- Closes the opening in a small drone's belly and carries two electronic modules, one of them a camera that looks straight down.
- Datum: hull centre plane x = 0, nose toward −y, z up; belly face at z 15.
- Opening: |x| < 15.5, y −44.5 to −7, corner radius 2, in a wall 1.1 thick. Bosses for 1.4 mm screws at (±18.6, −26).
- Video module: 28 x 21 mm, centre (0, −31), on two strips of foam tape 1.5 high at x = ±10. It gives off about 1.3 W.
- Downward camera: body 8.5 x 8.5 x 3 with its back at z 21, centre (0, −14); below the body a 6.5 mm barrel to z 15.8, then a 4.2 mm lens.
- A ribbon 6 wide and 0.12 thick enters from the nose side at x = 1.5, between cover and hull.
- Load: its modules, 3 g, at 10 g.
- Needed: 200,000 a year.

The load is only 0.3 N, so heat and the camera's position decide the shape. It is an ABS moulding: a 42 x 40.5 mm plate, 1.1 mm thick, that overlaps the opening all round. A rim 1.3 mm high enters the opening with 0.15 mm of room and locates the plate, and two screws hold it.

The video module stands on its tape, so air can pass under it. I put 14 slots of 1.2 x 7 mm there, with low ribs between them on the outside.

The camera drops into a square pocket 8.6 mm wide. It rests on a ledge at z 18, round a 6.8 mm hole for the barrel. Below, the lens hole widens outward from 4.7 mm.

On the tail side a full rim would stand only 0.25 mm from the pocket's wall, over a length of 11 mm. The mould would need a steel blade that thin and 1.3 mm high in the gap, and it would soon bend or break. So the rim is left out behind the pocket, over |x| < 6.5; the rest of it still locates the plate.

Where the ribbon enters, the rim is cut away and the plate is sunk by 0.15 mm, so the screws do not pinch a 0.12 mm ribbon. A 0.3 mm pad on the outside makes up for the thinner plate.

CAD program (FreeCAD, mm):

```python
"""Belly cover."""

import math
import FreeCAD as App
import Part
from FreeCAD import Vector

WALL = 1.1
DRAFT = 1.0
SMALL = 1.4  # tapping screws
CLEAR = {SMALL: 1.6}
BELLY_Z = 15
LENS_X = 1.5
LENS_D = 4.2
MODULE_W = 8.5
FLEX_W = 6
HATCH_X, HATCH_Y0, HATCH_Y1 = 15.5, -44.5, -7
HATCH_SCREWS = [(-18.6, -26), (18.6, -26)]
VIDEO_Y = -31
FLOW_Y = -14
FLOW_Z = BELLY_Z + 6


def oblong(x0, x1, y0, y1, r=0):
    return x0, x1, y0, y1, r


def centred(x, y, w, h, r=0):
    return oblong(x - w / 2, x + w / 2, y - h / 2, y + h / 2, r)


def inset(outline, by):
    """The outline moved inward."""
    x0, x1, y0, y1, r = outline
    return oblong(x0 + by, x1 - by, y0 + by, y1 - by, r and max(r - by, 0.15))


def sketch(outline, height=0):
    """An oblong with rounded corners."""
    x0, x1, y0, y1, r = outline
    if not r:
        corners = [(x0, y0), (x1, y0), (x1, y1), (x0, y1), (x0, y0)]
        return Part.makePolygon([Vector(x, y, height) for x, y in corners])
    runs = []
    for x, y, start in ((x0 + r, y0 + r, 180), (x1 - r, y0 + r, 270), (x1 - r, y1 - r, 0), (x0 + r, y1 - r, 90)):
        angles = [math.radians(start + turn) for turn in (0, 45, 90)]
        runs.append([Vector(x + r * math.cos(a), y + r * math.sin(a), height) for a in angles])
    edges = []
    for run, following in zip(runs, runs[1:] + runs[:1]):
        edges.append(Part.Arc(*run).toShape())
        edges.append(Part.makeLine(run[-1], following[0]))
    return Part.Wire(edges)


def slope(length, draft):
    return abs(length) * math.tan(math.radians(draft))


def drafted(outline, z0, z1, draft=DRAFT):
    """An outline at z0 that narrows by its draft on the way to z1."""
    return Part.makeLoft([sketch(outline, z0), sketch(inset(outline, slope(z1 - z0, draft)), z1)], True, True)


FLEX_WAY, FLEX_WAY_Z = centred(LENS_X, HATCH_Y0 - 0.5, FLEX_W + 1, 4.6), BELLY_Z - 0.15  # the front camera's flex lies between cover and hull


def make_belly_cover():
    """Carries the video module and the flow camera."""
    z = BELLY_Z - WALL
    cover = drafted(oblong(-21, 21, HATCH_Y0 - 1.5, HATCH_Y1 + 1.5, 3), BELLY_Z, z, 3)
    rim = oblong(-HATCH_X + 0.15, HATCH_X - 0.15, HATCH_Y0 + 0.15, HATCH_Y1 - 0.15, 1.9)
    cover = cover.fuse(drafted(rim, BELLY_Z, BELLY_Z + 1.3)).removeSplitter()
    cover = cover.cut(drafted(inset(rim, WALL), BELLY_Z, BELLY_Z + 1.4, -DRAFT))
    cover = cover.cut(drafted(oblong(-6.5, 6.5, HATCH_Y1 - 2, HATCH_Y1), BELLY_Z, BELLY_Z + 1.4, -DRAFT)).removeSplitter()  # no rim behind the flow camera's pocket: the gap would be too thin for the mould's steel
    cover = cover.fuse(drafted(oblong(-3, 6.5, HATCH_Y0 - 1.4, HATCH_Y0 + 2.5), z, z - 0.3, 10)).removeSplitter()  # backs the flex's way
    cover = cover.cut(drafted(FLEX_WAY, FLEX_WAY_Z, BELLY_Z + 1.4, 0))
    ribs = [drafted(oblong(x - 0.65, x + 0.65, HATCH_Y0 + 1, FLOW_Y - 6), z, z - 0.6, 10) for x in range(-14, 15, 4)]
    cover = cover.fuse(ribs).removeSplitter()
    slots = [drafted(centred(x, VIDEO_Y + dy, 1.2, 7), z - 0.1, BELLY_Z + 0.1, 0) for x in range(-12, 13, 4) for dy in (-5, 5)]
    cover = cover.cut(slots)
    cover = cover.fuse(drafted(centred(0, FLOW_Y, MODULE_W + 2.5, MODULE_W + 2.5), BELLY_Z, FLOW_Z - 0.8)).removeSplitter()
    cover = cover.cut(drafted(centred(0, FLOW_Y, MODULE_W + 0.1, MODULE_W + 0.1), FLOW_Z - 3, FLOW_Z, -DRAFT))
    cover = cover.cut(Part.makeCylinder(6.8 / 2, FLOW_Z - BELLY_Z, Vector(0, FLOW_Y, BELLY_Z)))
    lens_r = (LENS_D + 0.5) / 2
    cover = cover.cut(Part.makeCone(lens_r, lens_r + slope(WALL, 5), WALL, Vector(0, FLOW_Y, BELLY_Z), Vector(0, 0, -1)))
    cover = cover.cut([Part.makeCylinder(CLEAR[SMALL] / 2, WALL, Vector(x, y, z)) for x, y in HATCH_SCREWS])
    return cover.removeSplitter()


result = make_belly_cover()
Part.show(result)
```
